The operator of a bomb-disposal robot needs a close view of the gripper. This part carries a camera on the wrist and keeps it dry. Forward sizes are from the wrist's axis.
- It stands on a flat 1.5 mm sheet cover with four 3.4 mm holes, 20 mm apart lengthwise and 32 mm across, centred 8 mm forward. The lead, 2 mm thick, comes up in their middle, through a grommet 6.5 mm wide that stands 1.5 mm above the cover. Screws come from inside the cover.
- The gripper's axis lies 42.5 mm below that face, and the fingertips 334 mm forward when nearly shut. Wide open, they are 270 mm forward and 130 mm apart. Both tips and the scene ahead must be in the picture.
- From 75 mm forward the turning gripper needs all the room.
- The camera is 38 × 38 × 50 mm, with a 24 mm glass and four M3 threads in a 30 mm square on its front. It must come out for repair.
- Rain and knocks. There is no budget for a mould at 40 a year.

Without a mould, a shell with a slanted foot would mean several sheet parts and seams. Printed in nylon powder it is one piece, with 3 mm walls, and painted.

The foot is a wedge that tips the shell 9.5° toward the gripper. From the lens, the nearly shut fingertips lie about 18° down, so they show 9° below the middle of the picture and the scene ahead fills the rest. Wide open, they show 13° below it and up to 19° to each side, so the lens must take in 40° by 35°. With the gripper turned upright, the lower tip is hidden: shut, by the upper finger; wide open, by the palm. No tilt cures that: the operator must level the gripper to see both. The front stays about 65 mm forward, 10 mm clear of the gripper.

One side is open, so the camera slides in behind its 26 mm window and is screwed from the front. Behind it, 60 mm are left for the lead to bend. An 8 mm hole through the foot clears the grommet and brings the lead up inside, out of the rain. The camera's front and the foot have no gasket: both are bedded in non-setting sealant, which keeps water out of window and hole and still lets them come off.

A flat lid closes the side. At its four screws, stops stand 1 mm above the rim, so a 1.5 mm foam gasket is always squeezed by a third, however hard someone tightens. All threads are 2.3 mm pilot holes for tapping screws.

The part in CadQuery (millimetres):

```python
"""Camera housing. x runs forward from the wrist's axis, z up from the gripper's axis; the cover's face is z = 42.5."""

import math
import cadquery as cq

GASKET_GAP = 1
SHIM_D = {3: 6, 5: 10, 6: 12, 10: 16, 16: 22}  # DIN 988
BOX_V = 42.5
SKIN_T = 1.5
CAMERA_W, CAMERA_AT, CAMERA_TILT, CAMERA_SCREWS = 76, (8, 62), 9.5, [(u, y) for u in (-2, 18) for y in (-16, 16)]
SHELL = 3
CLEAR = {2.5: 2.9, 3: 3.4, 4: 4.5, 5: 5.5, 6: 6.6, 8: 9, 10: 11}
PILOT = 2.3  # for the tapping screws in PA12


def polar(r, degrees, x=0, y=0):
    return x + r * math.cos(math.radians(degrees)), y + r * math.sin(math.radians(degrees))


CAMERA_BACK, CAMERA_FRONT, CAMERA_AXIS = -70, 46, 36
CAMERA_LID_SCREWS = [(CAMERA_BACK + 6, 6), (CAMERA_FRONT - 6, 6), (CAMERA_FRONT - 6, 66), (CAMERA_BACK + 6, 55)]
LENS_PITCH = 30

# The shell from the side, before it is tipped; the camera looks along +x, and z points away from the cover.
CAMERA_SIDE = [(CAMERA_BACK, 0), (CAMERA_FRONT, 0), (CAMERA_FRONT, 72), (-22, 74), (CAMERA_BACK, 60)]


def shell(side, width, screws, floor=SHELL):
    """The lid lies at width, on stops that stand through its gasket."""
    base = cq.Workplane("XZ", origin=(0, CAMERA_W / 2, 0))
    room = base.workplane(offset=floor).polyline(side).close().offset2D(-SHELL).extrude(width - floor)
    bosses = base.pushPoints(screws).circle(9 / 2).extrude(width - GASKET_GAP)
    stops = base.pushPoints(screws).circle(SHIM_D[3] / 2).extrude(width)
    pilots = base.workplane(offset=width - 10).pushPoints(screws).circle(PILOT / 2).extrude(10)
    return (
        base.polyline(side).close().extrude(width - GASKET_GAP)
        .edges("|Y").fillet(1.5)
        .cut(room)
        .union(bosses)
        .union(stops)
        .cut(pilots)
    )


lens_holes = (
    cq.Workplane("YZ", origin=(CAMERA_FRONT, 0, CAMERA_AXIS))
    .circle(26 / 2)
    .rarray(LENS_PITCH, LENS_PITCH, 2, 2).circle(CLEAR[3] / 2)
    .extrude(-SHELL)
)

body = (
    shell(CAMERA_SIDE, CAMERA_W - SKIN_T, CAMERA_LID_SCREWS)
    .cut(lens_holes)
    .rotate((0, 0, 0), (0, 1, 0), CAMERA_TILT)
    .translate((CAMERA_AT[0], 0, CAMERA_AT[1]))
)

foot = (
    cq.Workplane("XZ")
    .polyline([
        (CAMERA_AT[0] - 16, BOX_V),
        (CAMERA_AT[0] + 16, BOX_V),
        *[polar(k, -CAMERA_TILT, CAMERA_AT[0], CAMERA_AT[1] + 1) for k in (16, -16)],
    ])
    .close()
    .extrude(22, both=True)
)

cover = cq.Workplane("XY", origin=(0, 0, BOX_V))
screw_holes = cover.pushPoints(CAMERA_SCREWS).circle(PILOT / 2).extrude(10)
cable_hole = cover.center(CAMERA_AT[0], 0).circle(8 / 2).extrude(CAMERA_AT[1] + 6 - BOX_V)

result = body.union(foot).cut(screw_holes).cut(cable_hole)
```
